Please design the top of a control cabinet that stands under a cold, dripping water chamber. Measure from the cabinet's middle and from the top face.

The end walls' inner faces are 616 mm apart. The back wall's outer face is 73.8 mm behind the middle, and its upper edge is 3 mm below the top face. At the front, 75 mm from the middle, a sponge gasket needs backing from 2.4 to 17.4 mm below the top. Four M4 clinch nuts for the front panel go there too, in 7.1 mm holes at 95 and 285 mm either side of the middle, 10 mm down.

Drips that run to the back must fall outside the back wall; those that run to the front drain from the open ends of the groove above the gasket. The only load is the gasket's squeeze. We need 300 a year, and no dies will be made.

The lid has to shed water and give the gasket a flat edge. One sheet with two bends does both, with no seam on top. It is 304, 1.2 mm thick, laser-cut and bent on a press brake with one inside radius of 1.2.

Both lips are 20 mm high. The front one backs the gasket's whole width with 2.6 mm to spare. The back one laps 17 mm over the wall's outer face, so drips fall outside, and the lap gives room for spot welds.

The clinch-nut holes end 4 mm from the bend, so bending does not pull them out of round. The 616 mm length fits between the end walls, where the ends are welded without a break.

The model, in FreeCAD:

```python
"""Lid. Its front lip takes the panel; its back lip laps over the back wall.

The origin is the cabinet's middle, 67.5 below the top face; the front is toward -y.
"""

import FreeCAD as App
import Part
from FreeCAD import Vector

CABINET_L = 620
BOX_DEPTH = 150
BOX_H = 135
SHEET_T = 1.2
BRACKET_T = 2
BOX_L = CABINET_L - 2 * BRACKET_T
LIP = 20
PANEL_SCREWS = [(x, BOX_H / 2 - 10) for x in (-285, -95, 95, 285)]
CLINCH_HOLE = 7.1


def rounded_block(depth, height, radius):
    """Block standing on the level of the lips' lower edges, its long top edges rounded."""
    bottom = BOX_H / 2 - LIP
    block = Part.makeBox(BOX_L, depth, height, Vector(-BOX_L / 2, -depth / 2, bottom))
    long_top_edges = [
        e
        for e in block.Edges
        if e.BoundBox.XLength > BOX_L / 2 and e.BoundBox.ZMin > bottom + height / 2
    ]
    return block.makeFillet(radius, long_top_edges)


inside = rounded_block(BOX_DEPTH - 2 * SHEET_T, LIP - SHEET_T, SHEET_T)
part = rounded_block(BOX_DEPTH, LIP, 2 * SHEET_T).cut(inside)

screw_holes = [
    Part.makeCylinder(CLINCH_HOLE / 2, BOX_DEPTH, Vector(x, 0, z), Vector(0, -1, 0))
    for x, z in PANEL_SCREWS
]

result = part.cut(screw_holes)
Part.show(result)
```
